- Job: catch a spring-loaded pin by itself when the pin is pushed up, hold it, and let go when a cone comes down.
- Datum: underside of the clamping cap; distances run downward on the axis.
- Bush: top face at 1 mm, bore 4.1 mm, ending at 8.5 mm.
- A spring of 5.5 mm inside diameter surrounds the catch below the bush.
- Pin: 2 mm head with a conical nose, 1.3 mm neck. The head's underside must be held at 25.4 mm, against 1.45 N.
- The pin's 4.8 mm shoulder must be stopped at 26.8 mm.
- Release cone: on a 3 mm rod, 2 mm at its tip, widening to 3 mm over 2.5 mm. The tip rests at 21.1 mm and moves down 1.5 mm.
- No lubricant; thousands of shots.
- 1,200 a year.

One piece can be hook, spring and stop if its end is slit into fingers. It is turned from 420 stainless, drilled, slit and hardened to 48 HRC, because the fingers bend and the hooks rub dry.

Four fingers 19 mm long are cut from a 4 mm shank bored to 3.3 mm. A throat of 1.5 mm overlaps the 2 mm head by 0.25 mm a side. The hook's upper face is square, so the pull does not open it; a 30° mouth below lets the rising pin spread the fingers. The finger ends stop the shoulder.

Above the hooks is a 2.2 mm chamber. The cone works on its upper edge, 6 mm from the tips, and opens it by 0.26 mm a side at full travel. That bends the fingers to about 370 MPa, well within hardened steel. Down to the throat the bore only narrows, so it is drilled from the top. A 5.5 mm flange, 1 mm thick, is clamped on the bush.

The model, in FreeCAD:

```python
"""Catch collet. Four fingers hook under the pin's head. The release cone spreads them at the top of the chamber.

Here z runs up from the finger tips; the cap's underside, the brief's datum, is at z = 26.8.
"""

import FreeCAD as App
import Part
from FreeCAD import Vector
from math import radians, tan

TUBE_TOP = 73
BODY_L = 21.8
TAIL_L = 2
NECK_L = 1.8
FLIGHT, THROW, OVERTRAVEL = 8, 16, 0.4  # free flight, spring stroke, travel past the catch
COCKED = FLIGHT + THROW
RIM_T = 1
CAP_Z = TUBE_TOP + 2 * RIM_T
COLLET_D, COLLET_RIM_D, COLLET_TIP_D, COLLET_TAPER_L, COLLET_BORE = 4, 5.5, 3.2, 4, 3.3
MOUTH_D, THROAT_D, CHAMBER_D, CHAMBER_L, FINGER_L, FINGER_SLIT = 2.4, 1.5, 2.2, 4.6, 19, 0.4
COLLET_Z, HOOK_H = COCKED + BODY_L + TAIL_L + OVERTRAVEL, NECK_L - OVERTRAVEL


def section(*corners):
    """The half section of a round piece, from corners (diameter, z)."""
    points = [Vector(d / 2, 0, z) for d, z in corners]
    return Part.Face(Part.makePolygon(points + points[:1]))


def point(d):
    """The height of a 118 degree drill point."""
    return d / 2 * tan(radians(31))


length, ramp = CAP_Z - COLLET_Z, HOOK_H + CHAMBER_L
profile = section((MOUTH_D, 0), (COLLET_TIP_D, 0), (COLLET_D, COLLET_TAPER_L), (COLLET_D, length - RIM_T),
                  (COLLET_RIM_D, length - RIM_T), (COLLET_RIM_D, length), (COLLET_BORE, length),
                  (COLLET_BORE, ramp + point(COLLET_BORE - CHAMBER_D)), (CHAMBER_D, ramp), (CHAMBER_D, HOOK_H),
                  (THROAT_D, HOOK_H), (THROAT_D, (MOUTH_D - THROAT_D) / 2 / tan(radians(30))))
collet = profile.revolve(Vector(0, 0, 0), Vector(0, 0, 1), 360)
for x, y in ((COLLET_RIM_D, FINGER_SLIT), (FINGER_SLIT, COLLET_RIM_D)):
    collet = collet.cut(Part.makeBox(x, y, FINGER_L, Vector(-x / 2, -y / 2, 0)))

result = collet.removeSplitter()
Part.show(result)
```
